- One of two side members of a shelf that carries a small hydraulic power unit beside a machine column.
- Datum: the column's side face, and the shelf's centreline square to it.
- Cross members join the two sides at the column and at the far end. The frame measures 430 mm out from the column and 410 mm across.
- The tank stands on two feet, 30 mm wide, at 115 and 315 mm from the column. Their ends reach 190 mm from the centreline, with M6 threads from below at 178 mm.
- A brace, 30 mm wide, meets each side member from below, 358 to 402 mm from the column and centred 186 mm from the centreline.
- Load: about 60 kg with oil, shared by both sides.
- 120 a year; oil drips are normal.

Each side needs a flat top for the feet and some depth against bending. Steel angle, 40 x 40 x 4, gives both straight from stock.

One leg lies flat and points inward, under the ends of the tank's feet. The other hangs down at the outside, where it is out of the way of the tank's screws. Half of 60 kg on two feet, between column and brace, bends the angle by about 15 N m, or 10 MPa.

Both ends are mitred at 45°, so the cross members meet it in closed, flush corners that are easy to weld. The full 430 mm is along the outer edge.

Two holes of 6.6 mm, 200 mm apart and 27 mm from the outer edge, take the M6 screws into the feet. Since they lie symmetrically about the middle, the same piece serves both sides when turned round.

CAD program (FreeCAD, mm):

```python
"""Shelf arm. A mitred side of the shelf; the arms are drilled for the tank.

It is drawn upside down: z points down from the flat top, y inward from the outer edge,
and x = 0 is the middle of its length, 215 mm from the column.
"""

import FreeCAD as App
import Part
from FreeCAD import Vector

CLEAR = {4: 4.5, 5: 5.5, 6: 6.6, 8: 9, 10: 11, 12: 13.5, 14: 16, 16: 17.5}
SHELF_L = 430
SHELF_Y = 205
ANGLE = 40
ANGLE_T = 4
SHELF_HOLE_X, SHELF_HOLE_Y = 100, 178
SIDES = (-1, 1)


def plate(points, direction):
    return Part.Face(Part.makePolygon(points + points[:1])).extrude(direction)


def drill(d, size, at):
    low, high = size
    return [Part.makeCylinder(d / 2, high - low, Vector(x, y, low)) for x, y in at]


length = SHELF_L
drilled = True

half = length / 2
profile = [(0, 0), (ANGLE, 0), (ANGLE, ANGLE_T), (ANGLE_T, ANGLE_T), (ANGLE_T, ANGLE), (0, ANGLE)]
p = plate([Vector(-half, y, z) for y, z in profile], Vector(length, 0, 0))
mitre = [(-half, 0), (half, 0), (half - ANGLE, ANGLE), (ANGLE - half, ANGLE)]
p = p.common(plate([Vector(x, y, 0) for x, y in mitre], Vector(0, 0, ANGLE)))
if drilled:
    p = p.cut(drill(CLEAR[6], (0, ANGLE_T), [(s * SHELF_HOLE_X, SHELF_Y - SHELF_HOLE_Y) for s in SIDES]))

result = p.removeSplitter()
Part.show(result)
```
